Under a turning welding table, this sheet shuts the gear space from the machine's deck out to a round guard band of 1,173.9 mm bore, which is welded to it and ends 5.4 mm below the table. From the table's axis, the deck that it lies on reaches at least 376 mm everywhere; the gear ring's teeth turn just above at 726 mm diameter; and a 114 mm pinion, adjustable by 4 mm, comes up at radius 408, 17 degrees. Six M8 bolts rise through the deck at x, y = -350, ±200; -200, ±350; and 270, ±350 into weld nuts with 10.5 mm pilots; a service lid on four M6 studs, 130 mm radially by 176 mm across, is centred at radius 476, -18 degrees, and must give access to screws 140 x 60 mm apart; a person may pull the band up with 250 N, and 60 are made yearly.

A flat ring with cut-outs suits the laser: S235 sheet, 3.04 mm thick, painted after the band is welded on. Its outside diameter is 1,173.7 mm, so it drops into the band with 0.1 mm all round for the weld.

The inner opening is 736 mm. That clears the gear's tips by 5 mm and still laps the deck by at least 8 mm, so no slit opens between them. A 141 mm round relief runs into the opening at the pinion and clears its teeth by 9.5 mm even at the end of its adjustment.

The hatch is 168 mm radially by 150 mm across, with 12 mm corners, and so uncovers the whole 140 x 60 mm screw pattern. Its studs sit 13 mm outside the opening, where the lid laps the sheet.

The six 10.7 mm holes locate the weld nuts by their pilots. Under 250 N the band should lift about 3 mm of its 5.4 mm gap, an estimate still to be tested.

The model, in build123d:

```python
"""Guard floor. Shuts the guard from the deck out to the band: gear, pinion and the plates that close the table's T-slots from below can't be reached without a spanner."""

import math
from build123d import *

FLOOR_R = 476
MODULE = 6
RING_TEETH = 119
PINION_TEETH = 17
CENTRES, PINION_ANGLE = MODULE * (RING_TEETH + PINION_TEETH) / 2, 17
PINION_X = CENTRES * math.cos(math.radians(PINION_ANGLE))
PINION_Y = CENTRES * math.sin(math.radians(PINION_ANGLE))
TUBE_CLEAR = 137
GUARD_D = 1180
GUARD_T = 3.04
GUARD_OPENING = 736
GUARD_INSIDE = GUARD_D - 2 * GUARD_T - 0.2
HATCH_AT, HATCH_ANGLE, HATCH_W, HATCH_L, HATCH_R = FLOOR_R, -18, 168, 150, 12
HATCH_PITCH = (130, 176)
GUARD_HOLES = [(x, side * y) for x, y in ((-350, 200), (-200, 350), (270, 350)) for side in (-1, 1)]
WELD_NUT_PILOT = 10.5
CUT = Mode.SUBTRACT


def corners(pitches, centre=(0, 0)):
    return [(centre[0] + i * pitches[0] / 2, centre[1] + j * pitches[1] / 2) for i in (-1, 1) for j in (-1, 1)]


PINION_AT = (PINION_X, PINION_Y)
HATCH_PLACE, HATCH_STUDS = Rot(0, 0, HATCH_ANGLE) * Pos(HATCH_AT, 0), corners(HATCH_PITCH)

with BuildPart() as piece:
    with BuildSketch():
        Circle(GUARD_INSIDE / 2)
        Circle(GUARD_OPENING / 2, mode=CUT)
        with Locations(PINION_AT):
            Circle(TUBE_CLEAR / 2 + 2, mode=CUT)
        with Locations(HATCH_PLACE):
            RectangleRounded(HATCH_W, HATCH_L, HATCH_R, mode=CUT)
    extrude(amount=GUARD_T)
    with Locations(*GUARD_HOLES):  # for the pilots of DIN 929 weld nuts
        Hole(WELD_NUT_PILOT / 2 + 0.1)
    with Locations(HATCH_PLACE):
        with Locations(*HATCH_STUDS):
            Hole(3.1)

result = piece.part
```
